We need the piece that joins the four columns of an emergency cart at their tops. Take the cart's middle as datum, x to the right, y to the rear, heights from the column tops.

- Columns: M6 threads at (±280.5, ±222.5) and (±295, ±179).
- The columns leave 344 mm clear between them from front to rear, and the side panels 560 mm from left to right.
- A writing shelf runs out to the left on two slides 35 mm high. Their fixing faces are 336 mm apart and look at each other. Their 4 mm rivets sit 46 mm down, at x = -242 and 78.
- The plastic worktop is screwed from below, with 4.2 mm tapping screws, at x = -200, 0, 200 and y = ±180.
- A tray's socket needs an M10 fixing at (-286, 206) and a 4 mm pin at (-286, 194).
- A 20 mm tube passes at (286, 206) and must not touch.
- The top drawer begins 79 mm down. With the shelf removed, nobody may reach into it.

Loads are 5 kg on the shelf, 250 N on the worktop and 26 N m from the tray. Indoor use, 3,000 a year.

One bent sheet can do all of this: a trough for the shelf, with a flange along each side that lies on the columns. Two separate rails would hold the slides but leave the drawer open from above.

The trough is 336 mm wide inside, which puts its walls at the slides' faces, and 66 mm deep. Its underside is 68 mm below the column tops, so 11 mm remain above the drawer. The flanges are longer than the trough, 606 against 558 mm, to reach all eight column screws.

I use 1.9 mm mild steel, laser cut, bent four times and zinc plated. With 5 kg at the end of the extended shelf, about 460 mm beyond the front rivets, each of those takes some 60 N, or 8 MPa on the sheet.

The M10 fixing is a rivet nut in a hexagonal hole, so it can't turn. The 20 mm tube gets a 24 mm hole. Worktop holes are 6 mm, to let the plastic move.

The model, in OpenSCAD:

```openscad
// Top frame. A trough with two flanges. It ties the four columns, carries the top and the shelf's slides, and shuts the shelf's bay off from the drawers. Heights count from the ground here; the column tops are at 900

$fn = 96;
EPS = 0.01;

BAY = 262;  // half the room between the columns, across
COL_Y = 172;  // and in depth
COL_TOP = 900;
AXIS_X = 286;  // the tray's socket and the 20 mm tube stand on the columns' axes
AXIS_Y = 206;
PORTS = [[18.5, 50.5], [33, 7]];
// top frame
STEEL = 1.9;
RAIL_Y = 168;
RAIL_BACK = 232;
RAIL_END = 303;
RAIL_WEB = 279;
RAIL_LOW = 834;
FLOAT_HOLE = 6;
RIVET_HOLE = 4.1;
TOP_SCREWS = [for (x = [-200, 0, 200], y = [-180, 180]) [x, y]];
CABINET_HOLES = [37, 357];
SHELF_SLIDE_Z = 854;
NUT_HEX = 13;
DOWEL_D = 4;
DOWEL_Y = -12;
OUTER_D = 20;
CORNERS = [[1, 1], [-1, -1], [-1, 1], [1, -1]];

function port_places(sx, sy) = [for (p = PORTS) [sx * (BAY + p[0]), sy * (COL_Y + p[1])]];

PORT_PLACES = [for (corner = CORNERS) each port_places(corner[0], corner[1])];
RAIL_RIVETS = [for (x = CABINET_HOLES) x - RAIL_WEB];
RAIL_FLAT = RAIL_Y + 2 * STEEL;  // where the bend ends

// points of a quarter turn about c
function bend(c, r, from, to) =
    let (n = $fn / 4)
    [for (i = [0:n]) let (a = from + (to - from) * i / n) c + r * [cos(a), sin(a)]];

module hole_at(places, d, sides = $fn) {
    for (p = places)
        translate([p[0], p[1], COL_TOP - EPS])
            cylinder(d = d, h = STEEL + 2 * EPS, $fn = sides);
}

// In the top frame's flanges: for screws, the socket's rivet nut and pin, and the 20 mm tube.
module frame_holes() {
    hole_at(PORT_PLACES, 6.6);
    hole_at(TOP_SCREWS, FLOAT_HOLE);
    hole_at([[-AXIS_X, AXIS_Y + DOWEL_Y]], DOWEL_D + 0.2);
    hole_at([[AXIS_X, AXIS_Y]], OUTER_D + 4);
    hole_at([[-AXIS_X, AXIS_Y]], NUT_HEX / cos(30), sides = 6);
}

// half the trough, bent with an inner radius of STEEL and an outer one of twice that
module trough() {
    low = [RAIL_Y - STEEL, RAIL_LOW + STEEL];
    high = [RAIL_FLAT, COL_TOP - STEEL];
    rotate([90, 0, 90])
        linear_extrude(height = 2 * RAIL_WEB, center = true)
            polygon(concat(
                [[-EPS, RAIL_LOW - STEEL]],
                bend(low, 2 * STEEL, -90, 0),
                bend(high, STEEL, 180, 90),
                [[RAIL_BACK, COL_TOP], [RAIL_BACK, COL_TOP + STEEL]],
                bend(high, 2 * STEEL, 90, 180),
                bend(low, STEEL, 0, -90),
                [[-EPS, RAIL_LOW]]
            ));
}

module flange() {
    translate([0, (RAIL_FLAT + 1 + RAIL_BACK) / 2, COL_TOP])
        linear_extrude(height = STEEL)
            offset(r = 3) offset(delta = -3)
                square([2 * RAIL_END, RAIL_BACK - RAIL_FLAT - 1], center = true);
}

module rivet_holes() {
    for (x = RAIL_RIVETS)
        translate([x, 0, SHELF_SLIDE_Z])
            rotate([90, 0, 0])
                cylinder(d = RIVET_HOLE, h = 2 * RAIL_BACK, center = true);
}

difference() {
    union() {
        for (side = [0, 1])
            mirror([0, side, 0]) {
                trough();
                flange();
            }
    }
    rivet_holes();
    frame_holes();
}
```
